A 3D lidar looks ahead from the truck's post, and its tilt is set by hand at installation. This part carries the lidar inside a fixed yoke on the post.

Datum: centre of the lidar's flat back, with the lidar level.

- Lidar: 65 × 65 mm, 265 g, four M3 threads 36 mm apart across and 48 mm apart in height. A 10 mm plug leaves the centre of its back.
- Yoke: two upright cheeks, inner faces at x = ±33.1.
- Pivot: 51 mm behind the datum and 12 mm above it. M3 screws enter through the cheeks from outside.
- A second M3 screw on each side runs in a curved slot of 38 mm radius about the pivot. With the lidar level, it lies straight ahead of the pivot.
- Tilt: from 10° up to 41° down.
- The yoke's back wall is 10 mm behind the pivot, in a notch of the post. The post's own face is 8 mm ahead of the pivot. Below, a lip of the yoke slopes out of the notch between the cradle's cheeks; its front edge is 8.7 mm ahead of the pivot and 62.8 mm below it.

It must not slip from driving vibration. 300 a year.

A U of sheet does this: a back plate for the lidar and two cheeks that lie against the yoke's. The outside width is 66.2 mm, the same as between the yoke's cheeks, so the screws clamp face on face, and friction holds the tilt.

The sheet is 3.04 mm S235, laser cut and bent. The lidar is light, so the threads set the thickness: M3 gets six turns straight in the cheek, and no nuts have to be held inside.

The two threads in each cheek lie 51 and 13 mm behind the lidar's back. The front one still clears the bend.

The cheeks taper toward the pivot. With full height there, their lower corner would swing about 31 mm behind the pivot at 41° down, into the yoke's back wall. As drawn, their ends stay within 7.1 mm of the pivot.

The back plate is 60 mm high, with 3.4 mm holes for the lidar's screws and a 14 mm hole for the plug. At 41° down its lower edge is only 0.2 mm from the yoke's lip, which ends the tilt there, so the plate must not reach lower.

The part in CadQuery (millimetres):

```python
"""Sensor cradle.

The origin is the centre of the lidar's back; y points up, and z back toward the post.
CRADLE_Y, NOTCH_Z and TILT_PIVOT (y, z) are places on the truck, whose y runs to the rear and z up: there the origin lies at y = CRADLE_Y, z = NOTCH_Z.
"""

import cadquery as cq

SKIN = 1.9
SHEET, SHEET_R = 3.04, 3
CLEAR = {3: 3.4, 4: 4.5, 5: 5.5, 6: 6.6, 8: 9, 10: 11}
NOTCH_Z = 1319
YOKE_HALF = 35
TILT_PIVOT = (-22, 1331)
TILT_R = 38
CRADLE_Y = -73
DOME_PITCH = (48, 36)

TILT_HOLES = [TILT_PIVOT, (TILT_PIVOT[0] - TILT_R, TILT_PIVOT[1])]

half, tall = YOKE_HALF - SKIN, 30
shoulder = SHEET + SHEET_R + 14
pivot_y, pivot_z = TILT_PIVOT[1] - NOTCH_Z, TILT_PIVOT[0] - CRADLE_Y
top = pivot_z + 5

# the cheeks' outline, across the full width
cradle = (
    cq.Workplane("YZ")
    .polyline([(-tall, 0), (-tall, shoulder), (pivot_y - 5, top), (pivot_y + 5, top), (tall, shoulder), (tall, 0)])
    .close()
    .extrude(half, both=True)
    .edges("|Y and <Z")
    .fillet(SHEET + SHEET_R)
)

# the space between the cheeks
inside = (
    cq.Workplane("XY", origin=(0, 0, SHEET))
    .box(2 * (half - SHEET), 2 * tall + 2, top, centered=(True, True, False))
    .edges("|Y and <Z")
    .fillet(SHEET_R)
)
cradle = cradle.cut(inside)

window = cq.Workplane("XY").circle(7).extrude(SHEET)
dome_holes = (
    cq.Workplane("XY")
    .rarray(DOME_PITCH[1], DOME_PITCH[0], 2, 2)
    .circle(CLEAR[3] / 2)
    .extrude(SHEET)
)
tilt_holes = (
    cq.Workplane("YZ")
    .pushPoints([(z - NOTCH_Z, y - CRADLE_Y) for y, z in TILT_HOLES])
    .circle(3 / 2)
    .extrude(half + 1, both=True)
)

result = cradle.cut(window).cut(dome_holes).cut(tilt_holes)
```
